In the frame of a wire feeding gantry, this beam fills a 1900 mm gap between the flat faces of two 100 mm square members, which close its ends. The harder of its two places is near the floor, where two wire lifts stand on it, each pressing down with 720 N, at 710 and 1240 mm from one end. The lifts are held by straps that are 100 mm wide inside and pass round the beam. The frame is painted after welding and stands in a dusty hall. With four in each gantry, 120 are made a year.

The straps set the width at 100 mm, and a square tube gives the lifts a flat seat. I use S235 tube, 100 x 100 x 5 mm, sawn square to 1900 mm.

The two loads bend it with about 0.5 kN m. Over a section modulus of 54 cm³ that is 9 MPa, and the sag is about 0.3 mm, so the lifts stay level. The wall is heavier than bending alone asks for.

Welding seals both ends. A 6.6 mm hole in the middle of the underside lets the hot air out while the last seam is closed, and it faces down so that dust doesn't settle in it. Nothing else is cut, so one part fits both places in the frame.

CAD program (CadQuery, mm):

```python
"""Long beam, along Y. The origin is its middle, 950 mm from either end; z points up."""

import cadquery as cq

CLEAR = {3: 3.4, 4: 4.5, 5: 5.5, 6: 6.6, 8: 9, 10: 11, 12: 13.5}  # clearance holes by thread
DEPTH = 2100
TUBE = 100
WALL = 5
LONG_L = DEPTH - 2 * TUBE


def tube_section(w, h, wall, length):
    """A cold-formed hollow section, EN 10219."""
    outer = cq.Workplane("XY").box(w, length, h).edges("|Y").fillet(2 * wall)
    inner = (
        cq.Workplane("XY")
        .box(w - 2 * wall, length, h - 2 * wall)
        .edges("|Y")
        .fillet(wall)
    )
    return outer.cut(inner)


vent = cq.Workplane("XY", origin=(0, 0, -TUBE / 2)).circle(CLEAR[6] / 2).extrude(WALL)

beam = tube_section(TUBE, TUBE, WALL, LONG_L).cut(vent)

result = beam
```
